Design the cap that carries a servo motor's 15 x 25 x 5 mm shaft seal and closes the front of its IP65 body, at up to 100 °C. It sits in a recess 48 mm across whose floor lies 3.5 mm behind the motor's mounting face, is centred by a 30 mm bore in that floor, and is held by three M3 threads on a 41 mm circle, which run through into the motor; a 1 mm O-ring can lie in the recess's corner. A customer's hub may come down to the shaft's shoulder, 3 mm in front of the face, and a circlip 21.5 mm across its lugs turns with the shaft from 4 mm behind the face; yearly need, 100,000.

The seal needs a round, accurate seat and the screws need pockets, so the cap is die-cast in A380, and only its back, pilot and seal seat are turned.

The hub ends 1.8 mm in front of the mounting face, 1.2 mm short of the shaft's shoulder. The 25 mm seat is 5.3 mm deep, with a 2 mm wall round it at the hub's tip. Behind the seal a 1 mm web narrows to 23 mm, which stops the seal and clears the circlip's lugs by 0.75 mm.

A 45 degree chamfer at the rear rim presses the O-ring into the recess's corner. The triangle has 1.4 mm legs and 0.98 mm² of area, for a cord of 0.79 mm², so the rubber has somewhere to go.

Screw seats lie 2 mm below the face, so that low heads of 2 mm end flush. They are open to the rim. The screw holes lie inside the O-ring and lead into the motor, so the screws must be self-sealing ones, with an O-ring under each head; plain screws would let water in. The outside is 47.3 mm at its widest and leaves over 0.3 mm all round, so the pilot alone centres the cap.

The model, in build123d:

```python
"""Seal cap."""

import math
from build123d import *

M3_CLEAR = 3.4
LEAD_IN, BREAK = 0.5, 0.3  # chamfers of seats and edges
SLIP = 0.02  # play of the pilot, off its diameter
RECESS_D, RECESS_AT = 48, -3.5
LIP_D = 30
CAP_D, CAP_FACE_AT, CAP_HUB_D, CAP_HUB_AT, CAP_DRAFT = 47.4, 0, 29, 1.8, 3
CAP_PILOT_H, CAP_BORE = 1, 23
CAP_SCREW_R = 20.5
CAP_SCREW_AT = -2
CAP_SINK_D = 6.6
SEAL_D = 25
SEAL_DEPTH = 5.3
CAP_GLAND = 1.4


def tan(angle):
    return math.tan(math.radians(angle))


def polar(radius, angle):
    return radius * math.cos(math.radians(angle)), radius * math.sin(math.radians(angle))


def outline(corners, plane=Plane.XY):
    """A closed sketch through corners (x, y) or (x, y, radius)."""
    points = [c[:2] for c in corners]
    if sum(a[0] * b[1] - a[1] * b[0] for a, b in zip(points, points[1:] + points[:1])) < 0:
        points.reverse()
    with BuildSketch() as sketch:
        Polygon(*points, align=None)
        for radius in sorted({c[2] for c in corners if len(c) > 2}):
            spots = [c[:2] for c in corners if c[2:] == (radius,)]
            fillet([v for v in sketch.vertices() if any(math.dist((v.X, v.Y), p) < 1e-4 for p in spots)], radius)
    return plane * sketch.sketch


def section(corners):
    """A half section (radius, z), to revolve."""
    return outline(corners, Plane.XZ)


def level(z):
    return Plane.XY.offset(z)


CAP_ANGLES = (90, 210, 330)
CAP_SCREWS = [polar(CAP_SCREW_R, a) for a in CAP_ANGLES]


def cap_sinks():
    """Seats for the screw heads, open to the rim."""
    with BuildPart() as sinks:
        with BuildSketch(level(CAP_HUB_AT)):
            with PolarLocations(CAP_SCREW_R + CAP_SINK_D / 2, len(CAP_ANGLES), CAP_ANGLES[0]):
                SlotCenterToCenter(CAP_SINK_D, CAP_SINK_D)
        extrude(amount=CAP_SCREW_AT - CAP_HUB_AT, taper=CAP_DRAFT)
    return sinks.part


def cap_face():
    """The cast front of the cap, from its rim to the top of its hub."""
    rim = CAP_D / 2 - (CAP_FACE_AT - RECESS_AT) * tan(CAP_DRAFT)
    return [(rim, CAP_FACE_AT, 0.5), (CAP_HUB_D / 2 + 0.4, CAP_FACE_AT, 0.8), (CAP_HUB_D / 2, CAP_HUB_AT, 0.5)]


def cap_gland():
    """The 45 degree chamfer that presses the O-ring into the corner of the flange's recess."""
    foot = RECESS_D / 2 - CAP_GLAND
    rise = (CAP_D / 2 - foot) / (1 + tan(CAP_DRAFT))
    return [(foot, RECESS_AT), (foot + rise, RECESS_AT + rise)]


seat, pilot, end = SEAL_D / 2, (LIP_D - SLIP) / 2, RECESS_AT - CAP_PILOT_H
with BuildPart() as cap:
    revolve(section([*cap_gland(), *cap_face(), (seat + BREAK, CAP_HUB_AT), (seat, CAP_HUB_AT - LEAD_IN), (seat, CAP_HUB_AT - SEAL_DEPTH),
                     (CAP_BORE / 2, CAP_HUB_AT - SEAL_DEPTH), (CAP_BORE / 2, end), (pilot - BREAK, end), (pilot, end + BREAK), (pilot, RECESS_AT)]), Axis.Z)
    add(cap_sinks(), mode=Mode.SUBTRACT)
    with Locations(*CAP_SCREWS):
        Hole(M3_CLEAR / 2)

result = cap.part
```
